The innermost shaft of a robot's wrist drive is long, thin and fast. Datum: the rear face of its gear, forward positive; sizes in mm.

- Gear: 22 bore, keyed for a 6 mm key, from 0 to 34. It goes on from behind.
- Tail: behind the gear come a shim 2 thick and a bearing 20 x 32 x 7, whose inner ring turns with the shaft and is pressed on.
- Front: a socket with a 22 bore starts at 1,040 and is keyed to 1,070 for a 6 mm key. The shaft must slide in it.
- Between gear and socket it runs in a turning steel tube with a 24.9 bore and a wall of 5, from 38 to 1,038. Both may be slightly bowed, and must not rub or rattle.
- Speed: up to 2,160 rpm. Torque: 40 N m at peak, both ways.
- Little grease reaches the middle. 300 a year.

Whirling is the problem. Held only at its ends, a 22 mm tube 1,036 long whirls at about 2,900 rpm, too near 2,160, and there is only 1.35 mm around it. Two grooves, 25.2 wide and 21.5 across, take bought PTFE guide strip that runs in the outer tube. They cut the longest free span to about 363 mm, which in a rigid tube would whirl above 15,000 rpm. But the outer tube bends too: over 1,036 mm the two together have 64,800 mm4 on 733 mm2 of steel, and whirl at about 4,300 rpm. That is still twice 2,160.

The stock is drawn 42CrMo4 tube, 22.225 x 4.8. At the grooves 40 N m gives 40,000 / 1,720 = 23 MPa. Each end is ground to 21.98 and has a keyway for a 6 x 25 key, which leaves 1.2 mm over the bore and loads the key with 76 MPa.

Behind the gear's seat the tail steps down to 20.01, so the bearing presses on by 0.01. A slope 4 mm long leads up from it, and guides the gear on. A cone at the front finds the socket.

CAD program (CadQuery, mm):

```python
"""Drive bar 6, along z with its front end up. The gear's rear face, the brief's datum, lies at z = 2."""

import cadquery as cq

KEYWAY = {6: (6, 3.5, 2.8)}  # DIN 6885, by width: height, depth in the shaft, depth in the hub
SLIP = 0.04
SNUG = 0.01

GEAR_START = 2
BAR_BEARING = (20, 32, 7)
TAIL_SHIM = (20, 28, 2)
TAIL_X = GEAR_START - TAIL_SHIM[2] - BAR_BEARING[2]

SHAFT_NOSE = (1.5, 4)
BAR_GUIDE, BAR_GUIDE_X = (21.5, 24.5, 25), (370, 720)
across, wall = 22.225, 4.8
hub_end, seat_start, end = 40, 1036, 1072
seat = 22
ramp = 4
key_width, key_length, key_z = 6, 25, (19, 1055)

bore_r = across / 2 - wall
tail_r = (BAR_BEARING[0] + SNUG) / 2
seat_r = (seat - SLIP / 2) / 2

# A drawn tube that is ground to its seats at both ends; a cone leads its front end into the socket.
tube = (
    cq.Workplane("XZ")
    .polyline([
        (bore_r, TAIL_X),
        (tail_r, TAIL_X),
        (tail_r, GEAR_START),
        (seat_r, GEAR_START + ramp),
        (seat_r, hub_end),
        (across / 2, hub_end),
        (across / 2, seat_start),
        (seat_r, seat_start),
        (seat_r, end - SHAFT_NOSE[1]),
        (seat_r - SHAFT_NOSE[0], end),
        (bore_r, end),
    ])
    .close()
    .revolve(360, (0, 0), (0, 1))
)

for x in BAR_GUIDE_X:
    groove = (
        cq.Workplane("XY", origin=(0, 0, x))
        .circle(across / 2 + 1)
        .circle(BAR_GUIDE[0] / 2)
        .extrude(BAR_GUIDE[2] + 0.2)
    )
    tube = tube.cut(groove)

# DIN 6885 form A keyways, with round ends, on the +x side.
keyways = (
    cq.Workplane("YZ", origin=(seat / 2 - KEYWAY[key_width][1], 0, 0))
    .pushPoints([(0, z) for z in key_z])
    .slot2D(key_length, key_width, 90)
    .extrude(2 * KEYWAY[key_width][0])
)

result = tube.cut(keyways)
```
